Green bow lamp, pool robot: please design the lens that also houses its LED board.

Datum is the centre of the lamp fairing's front face, with x straight astern. The fairing has an oval socket along x, 27.1 wide and 12.1 high at the face, narrowing astern by 0.6 degrees a side. It opens astern into the hull, which floods; on the inboard side its wall ends 6 to 7 mm behind the face. The face itself looks 15 degrees outboard, and has at least 2.5 mm of land round the socket. The port fairing is the mirror image of the starboard one.

The board is an oval of 24 x 9 x 1 mm, with its LED on the front and two wires behind. Water must never reach the LED. The lamp is splashed constantly, and goes under when the robot is pushed down. Sun, chlorine and salt all season. 40,000 a year, both sides together.

The lens has to pass light, fill a slanting socket and keep one small board dry. I mould it in UV-stabilised green polycarbonate, in a polished tool parted through the flange.

An oval plug reaches 10 mm into the socket, measured from the face's centre, and is bonded there. At the oval's two ends the bond is only about 6 mm deep: outboard the face slants back by 3.6 mm, and inboard the socket's wall stops short of the plug's end. In front, a flange 1.3 mm thick follows the 15 degree face and overlaps the socket by about 0.8 mm, which sets the depth and hides the glue line. The front wall is 1.6 mm in all.

Inside, the hollow steps out 6.5 mm behind the face's centre. The step is a ledge all round, about 0.8 mm wide, on which the board is glued. The board then acts as a dam, and the space behind it takes potting resin without any reaching the LED.

The ovals are symmetrical top to bottom, so the same lens turned over fits the mirrored fairing.

The part in CadQuery (millimetres):

```python
"""Lamp lens. About the middle of the lamp's face; turned over, it serves the port side."""

import math
import cadquery as cq

DRAFT = 1.0
RIB_DRAFT = 0.6
GAP = 0.2  # the lamp board's play in its room, across the whole oval
LAMP_TURN = 15
LENS_W, LENS_H, LENS_DEPTH, LENS_WALL = 27, 12, 10, 1.3
LAMP_BOARD, LAMP_BOARD_X, LAMP_LEDGE = (24, 9, 1), 6.5, 0.7


def lean(depth, draft=DRAFT):
    return abs(depth) * math.tan(math.radians(draft))


def lamp_face():
    """The front of the starboard lamp; its z points into the hull."""
    turn = math.radians(LAMP_TURN)
    return cq.Plane(
        origin=(0, 0, 0),
        xDir=(math.sin(turn), math.cos(turn), 0),
        normal=(math.cos(turn), -math.sin(turn), 0),
    )


def oval_cone(wide, high, start, end, draft=RIB_DRAFT):
    """An oval along x that tapers from start to end; a negative draft widens it."""
    less = 2 * lean(end - start, draft)
    return (
        cq.Workplane("YZ", origin=(start, 0, 0))
        .ellipse(wide / 2, high / 2)
        .workplane(offset=end - start)
        .ellipse((wide - less) / 2, (high - less) / 2)
        .loft(ruled=True)
    )


def lens_room():
    """The room behind the ledge that the lamp board is glued on."""
    return oval_cone(LAMP_BOARD[0] + GAP, LAMP_BOARD[1] + GAP, LAMP_BOARD_X, LENS_DEPTH + 1, -RIB_DRAFT)


def behind_face(depth):
    return cq.Workplane(lamp_face()).workplane(offset=depth).rect(80, 80).extrude(40 - depth)


body = oval_cone(LENS_W + 0.1, LENS_H + 0.1, -6, LENS_DEPTH, DRAFT).intersect(behind_face(0))
rim = (
    oval_cone(LENS_W + 1.8, LENS_H + 1.8, -6, 6, DRAFT)
    .cut(behind_face(0))
    .intersect(behind_face(-LENS_WALL))
)
window = oval_cone(
    LAMP_BOARD[0] - 2 * LAMP_LEDGE, LAMP_BOARD[1] - 2 * LAMP_LEDGE, LAMP_BOARD_X, -6, DRAFT
).intersect(behind_face(0.3))

result = body.union(rim).cut(lens_room()).cut(window)
```
